Electricians work inside a robot's control cabinet through a large opening in its side wall. The removable closure for it is wanted.

- Opening: 780 × 560 mm, corners rounded to 20 mm.
- The 2 mm wall carries eight pressed-in M4 nuts round it. From the centre: at the four corners (±402.5, ±292.5), and at (±402.5, 0) and (0, ±292.5).
- The nuts may be a few tenths of a millimetre out of place.
- A pallet stands about 70 mm from the wall, so nothing may stick out far.
- One person lifts it off and holds it while starting the screws.
- It must be earthed through its fixings.
- Surroundings: cardboard dust, disinfectant. Quantity: 100 a year.

With only 70 mm beside the wall, a hinged door could not swing, so the hatch is a flat plate that screws on and lifts away. Stainless 304, laser-cut and left bare, suits the disinfectant and lets the screws earth it; paint would have to be scraped off under every head.

It measures 830 × 610 mm and laps the opening by 25 mm all round, with the nuts in the middle of that lap. At 2 mm it weighs 0.83 × 0.61 × 0.002 × 7,930 = 8 kg, which one person can hold.

The eight holes are 5.5 mm for M4 screws. That leaves 0.75 mm of play each way, so all the screws start even when a nut sits slightly off. The corners are rounded to 10 mm for safe handling.

Bare sheet on bare sheet, with up to 402.5 mm between screws, would let dust and disinfectant in to the electrics. So a self-adhesive strip of soft closed-cell EPDM foam, 8 mm wide and 3 mm thick, is stuck all round the hatch's back, in the middle of the 12.5 - 2.75 = 9.75 mm between the opening's edge and the screw holes. Screws 8 mm long reach 8 - 2 - 3 = 3 mm into the wall and its nuts before the foam gives, so they still start by hand. The screws still earth the plate.

The part in FreeCAD (millimetres):

```python
"""Service hatch."""

import FreeCAD as App
import Part
from FreeCAD import Vector

PANEL_CLEAR = 5.5  # for M4, with room for a weldment's scatter
SHEET = 2
HATCH = (830, 610)
HATCH_LAP = 25  # on z = 0 it takes a foam strip 8 x 3, between the opening and the screws
HATCH_SCREWS = [(i * (HATCH[0] - HATCH_LAP) / 2, j * (HATCH[1] - HATCH_LAP) / 2) for i in (-1, 0, 1) for j in (-1, 0, 1) if i or j]


def panel(length, width, thickness, holes=(), corner=0):
    """A rectangular sheet with round holes (diameter, points)."""
    sheet = Part.makeBox(length, width, thickness, Vector(-length / 2, -width / 2, 0))
    if corner:
        upright = [e for e in sheet.Edges if e.BoundBox.ZLength > thickness / 2]
        sheet = sheet.makeFillet(corner, upright)
    for diameter, points in holes:
        sheet = sheet.cut([Part.makeCylinder(diameter / 2, thickness + 2, Vector(x, y, -1)) for x, y in points])
    return sheet


result = panel(*HATCH, SHEET, [(PANEL_CLEAR, HATCH_SCREWS)], corner=10)
Part.show(result)
```
